Small plastic pads on a wafer robot's aluminium blade are changed now and then, and each new one must land in the same place. Two of these parts locate each pad; twelve go into a blade, so we need 2,400 a year.

Datum: the blade's top face. The blade has a 2.0 mm hole through a 1.3 mm land, opened to 3.2 mm from below. At its thinnest the blade is 2.0 mm, and nothing may stand out underneath. The pad takes one pin in a round hole, also 2.0 mm, and the other in a slot 2.0 mm wide and 2.4 mm long that points at the first; both are 1.3 mm deep from its flat underside. The part must stay in the blade when a pad is pulled off, and its height must come right without measuring. Side load is 6 N in use, 50 N in a knock. Cleaning is with isopropanol and deionised water.

A head sets the height without measuring: it seats against the land from below, and the shank then stands 1 mm above the blade, short of the bottom of the pad's hole. The head also keeps the pin from following a pad that is pulled off.

The shank is 1.98 mm, for 0.02 mm of play in a 2.0 mm hole, and 2.3 mm long. Its end has a 0.2 mm chamfer to find the pad. The head is 3 mm across and 0.6 mm high. Land and head together take 1.9 mm, so it stays 0.1 mm inside the thinnest blade. The 0.1 mm gap round the head takes epoxy, which bonds the pin in. There is a small dimple in the head.

Even 50 N on one pin is only 50 / 3.08 = 16 MPa in shear. Stainless 303 turns easily and resists the cleaning fluids, and the pin comes off the bar complete.

CAD program (OpenSCAD, mm):

```openscad
// Locating pin. z = 0 is where the head seats against the land, 1.3 mm below the blade's top face; the shank points up.

$fn = 96;

pin_d = 2;
pin_play = 0.02;
pin_grip = 1.3;
pin_proud = 1;
pin_lead = 0.2;
pin_head_d = 3;
pin_head_h = 0.6;
pin_dimple_d = 0.8;

pin_r = (pin_d - pin_play) / 2;
pin_top = pin_grip + pin_proud;

module pin() {
    rotate_extrude()
        polygon([
            [0, pin_dimple_d / 2 - pin_head_h],
            [pin_dimple_d / 2, -pin_head_h],
            [pin_head_d / 2, -pin_head_h],
            [pin_head_d / 2, 0],
            [pin_r, 0],
            [pin_r, pin_top - pin_lead],
            [pin_r - pin_lead, pin_top],
            [0, pin_top]
        ]);
}

pin();
```
